A welding robot stands on a welded column, and this part closes the column's top and carries the robot's foot. Datum: the middle of the upper face.

- Below: a square steel tube, 350 mm outside with an 8 mm wall, welded on all round.
- Above: a robot foot 380 mm square, held by four M16 bolts in 18 mm holes on a 310 mm square. They reach 17 mm below the foot.
- Two 10 mm dowels at (120, 150) and (−120, −150) place the foot. Any robot must fit any pedestal.
- The foot needs a flat seat after welding.
- Loads: about 200 kg of robot, 1.4 kN·m of overturning in service, and 4.6 kN·m about the vertical if the robot runs into its end stop.
- Indoors, with weld dust and splashes. Hands touch the edges.
- 300 a year.

The tube below is mild steel and the joint is a weld, so I use S235 plate, laser-cut. Welding will pull it out of flat. I therefore start from 20 mm and grind the top to 19.5 mm once the pedestal is welded. Threads and dowel holes come after that, in a jig, so that every pedestal has the same pattern.

19.5 mm takes the full 17 mm of bolt, about one diameter of thread. Overturning is worst over a corner, where it pulls one bolt with 1,400/(2 × 0.219) = 3.2 kN. The end stop pushes sideways at each with 4,600/(4 × 0.219) = 5.3 kN. The bolts have play in the foot's holes, so friction must hold this: at 0.15 it takes 5.3/0.15 = 35 kN of clamping, and a fully tightened M16 of class 8.8 gives over 70 kN. M16 is ample for both.

At 390 mm square the plate leaves a 20 mm ledge round the tube for the weld fillet and holds the whole foot. The bolt holes come out inside the tube, 4 mm clear of its wall. A 220 mm hole in the middle saves 5.8 kg. The outer edges are bevelled 0.4 mm for hands.

The model, in CadQuery:

```python
"""Top plate. Here z = 0 is the underside; the upper face, the brief's datum, lies at z = 19.5."""

import cadquery as cq

EDGE_BREAK = 0.4  # on the cut edges that a hand meets
TOP_PLATE = 390
TOP_T = 19.5
ACCESS = 220
FOOT_BOLTS = 310
FOOT_DOWEL, FOOT_DOWELS = 10, [(120, 150), (-120, -150)]

plate = (
    cq.Workplane("XY")
    .box(TOP_PLATE, TOP_PLATE, TOP_T, centered=(True, True, False))
    .edges("|Z")
    .fillet(30)
    .faces("<Z or >Z")
    .edges()
    .chamfer(EDGE_BREAK)
)

# access opening
plate = plate.faces(">Z").workplane(origin=(0, 0, TOP_T)).hole(ACCESS)

# foot bolts
plate = (
    plate.faces(">Z")
    .workplane(origin=(0, 0, TOP_T))
    .rarray(FOOT_BOLTS, FOOT_BOLTS, 2, 2)
    .hole(16)
)

# foot dowels
plate = (
    plate.faces(">Z")
    .workplane(origin=(0, 0, TOP_T))
    .pushPoints(FOOT_DOWELS)
    .hole(FOOT_DOWEL)
)

result = plate
```
